On the tail of a servo motor's shaft, this piece keeps the resolver's rotor 5.0 mm behind the rear bearing and passes on the clamping force of an M8 x 1 nut at the shaft's end. The tail is 9.5 mm in diameter; the bearing's inner ring has a 12 mm bore and is 18.4 mm outside, with a shield beyond it that must not be touched, and the resolver's rotor has a 9.525 mm bore and a 20 mm outside. Everything turns at up to 6,200 rpm inside a fixed 24 mm hole, and 1,500 are needed a year.

A plain ring does the job, 5.0 long, with its two end faces parallel so that the nut doesn't bend the shaft's tail. It is turned from bar. Stainless 303 cuts freely and needs no coating, which would add to the length.

The outside is 17. That is less than the bearing's 18.4 inner ring, so the spacer presses on that ring alone and stays clear of the shield, and 3.5 remain to the fixed hole all round. Inside its 0.3 chamfers the ring still bears on the bearing from about 12.6 to 16.4 in diameter, a band 1.9 wide.

The bore is 9.6, which slides over the 9.5 tail with 0.05 a side and keeps the ring nearly central, so it adds little imbalance. Both ends are alike, and it can't be fitted the wrong way round.

CAD program (OpenSCAD, mm):

```openscad
// Resolver spacer.

$fn = 96;

FLANGE_T = 10.9;
HOLE_CHAMFER = 0.3;
HOUSING_L = 92;
BAND_L = 13;
X_SHIELD = FLANGE_T + HOUSING_L;
X_BAND_END = X_SHIELD + BAND_L;
REAR_BEARING = [12, 32, 10, 18.4];  // 6201
X_REAR_BEARING = X_SHIELD - 4;
X_REAR_BEARING_END = X_REAR_BEARING + REAR_BEARING[2];
RESOLVER_SEAT = 2;
X_RESOLVER = X_BAND_END - RESOLVER_SEAT;
SPACER_D = 17;
SPACER_BORE = 9.6;
SPACER_L = X_RESOLVER - X_REAR_BEARING_END;

module spacer(outside, bore, length, edge) {
    ri = bore / 2;
    ro = outside / 2;
    rotate_extrude()
        polygon([
            [ri + edge, 0],
            [ro - edge, 0],
            [ro, edge],
            [ro, length - edge],
            [ro - edge, length],
            [ri + edge, length],
            [ri, length - edge],
            [ri, edge]
        ]);
}

spacer(SPACER_D, SPACER_BORE, SPACER_L, HOLE_CHAMFER);
```
